An angle sensor has to be held over the end of a robot's motor, on the rim of a fixed cover 95 mm across; eight such holders are needed a year. Half of the covers are cut off flat at x = ±45.5 mm, to let a knee's motor pass. Heights count from that rim, which has M2 threads at (±41, ±7) mm: the sensor's board, 28 mm square and 1.6 mm thick with screw holes at (±11, ±11), must have its lower face at 13.4, over a magnet on a 10 mm hub that turns up to 11. Round the hub, screw heads within a 30 mm circle turn up to 7.7 at 2550 rpm, leads must get out past the holder, and it carries no load beyond the board and an occasional knock.

The sensor needs a steady height over a spinning magnet, and little strength. A bridge across the cover does that with two feet on the rim. It is printed in ABS, on its side, so that the arch lies in the layers and a knock doesn't split it.

The deck's underside is 8.5 mm above the rim, 0.8 mm over the turning screw heads. A 46 by 16 mm slot lets the 10 mm hub rise through the deck with 3 mm on each side. The board lies in a channel 28.4 mm wide and 1.6 mm deep, so its lower face comes to 13.4 mm and its back is flush. Four 1.7 mm pilots take its screws.

Each foot has two M2 screws, sunk in 5 mm recesses with 4.5 mm of plastic under the heads. A notch 7 mm wide under each foot lets leads out. The ends are bevelled and narrowed to stay inside the cover's outline.

CAD program (build123d, mm):

```python
"""Encoder bridge. The cover's rim is at z = 29."""

from build123d import *

ST22_CLEAR, ST22_PILOT = 2.5, 1.7  # clearance, here for the M2 screws; pilot for the board's thread-forming screws 2.2


def four(x, y, about=0):
    return [(about + i * x, j * y) for i in (-1, 1) for j in (-1, 1)]


def both_sides(half):
    """A whole outline from the half at positive y."""
    return half + [(p[0], -p[1], *p[2:]) for p in reversed(half) if p[1]]


CENTRE = [(0, 0)]
ENCODER = 28
BOARD_T = 1.6
ENCODER_BACK = 44
ENCODER_SCREWS = four(11, 11)
COVER_TOP = 29
BRIDGE_SCREWS, BRIDGE_FOOT = four(41, 7), 4.5


def rod(d, z0, z1, at=CENTRE, on=Plane.XY, mode=Mode.ADD):
    with Locations(*[on * Pos(x, y, (z0 + z1) / 2) for x, y in at]):
        Cylinder(d / 2, abs(z1 - z0), mode=mode)


def holes(d, z0, z1, at=CENTRE, on=Plane.XY):
    rod(d, z0, z1, at, on, Mode.SUBTRACT)


def block(xs, ys, zs, mode=Mode.ADD, at=CENTRE):
    with Locations(*[(sum(xs) / 2 + x, sum(ys) / 2 + y, sum(zs) / 2) for x, y in at]):
        Box(*(abs(b - a) for a, b in (xs, ys, zs)), mode=mode)


def pocket(xs, ys, zs, at=CENTRE):
    block(xs, ys, zs, Mode.SUBTRACT, at)


def outline(corners, radius=0):
    """A sketch through the corners (x, y) or (x, y, their own radius)."""
    if sum(a[0] * b[1] - b[0] * a[1] for a, b in zip(corners, corners[1:] + corners[:1])) < 0:
        corners = corners[::-1]
    with BuildSketch() as sketch:
        Polygon(*[c[:2] for c in corners], align=None)
        for c in corners:
            if r := (c[2] if len(c) > 2 else radius):
                fillet(sketch.vertices().sort_by_distance((c[0], c[1], 0))[0], r)
    return sketch.sketch


def prism(corners, z0, z1, radius=0, on=Plane.XY, mode=Mode.ADD):
    extrude(on.offset(z0) * outline(corners, radius), z1 - z0, dir=on.z_dir, mode=mode)


def window(corners, z0, z1, radius=2, on=Plane.XY):
    prism(corners, z0, z1, radius, on, Mode.SUBTRACT)


def slots(length, width, z0, z1, at, turn=0, on=Plane.XY, radius=None):
    with BuildSketch(on.offset(z0)) as sketch:
        with Locations(*at):
            if radius:
                RectangleRounded(length, width, radius, rotation=turn)
            else:
                SlotOverall(length, width, rotation=turn)
    extrude(sketch.sketch, z1 - z0, dir=on.z_dir, mode=Mode.SUBTRACT)


def flipped(corners, x=1, y=1):
    return [(x * c[0], y * c[1], *c[2:]) for c in corners]


SIDE = Plane.YZ  # sketches in y and z, grows along x
FACE = Plane(origin=(0, 0, 0), x_dir=(1, 0, 0), z_dir=(0, -1, 0))  # sketches in x and z, grows along -y

under = ENCODER_BACK - 6.5
with BuildPart() as bridge:
    half = [(45, COVER_TOP), (45, under), (38, ENCODER_BACK)]
    prism(half + flipped(half, -1)[::-1], -ENCODER / 2, ENCODER / 2, on=FACE)
    window([(-34, COVER_TOP), (34, COVER_TOP), (34, under - 3), (31, under), (-31, under), (-34, under - 3)], -ENCODER, ENCODER, 0, FACE)
    prism(both_sides([(-45, 11), (-41, ENCODER / 2), (41, ENCODER / 2), (45, 11)]), COVER_TOP, ENCODER_BACK, mode=Mode.INTERSECT)
    pocket((-ENCODER / 2 - 0.2, ENCODER / 2 + 0.2), (-ENCODER, ENCODER), (ENCODER_BACK - BOARD_T, ENCODER_BACK))
    slots(46, 16, under, ENCODER_BACK, CENTRE, radius=2)
    holes(ST22_PILOT, under, ENCODER_BACK, ENCODER_SCREWS)
    holes(ST22_CLEAR, COVER_TOP, ENCODER_BACK, BRIDGE_SCREWS)
    holes(5, COVER_TOP + BRIDGE_FOOT, ENCODER_BACK, BRIDGE_SCREWS)
    slots(7, 7, -45, 45, [(0, COVER_TOP)], on=SIDE, radius=2)  # a notch for leads in each foot

result = bridge.part
```
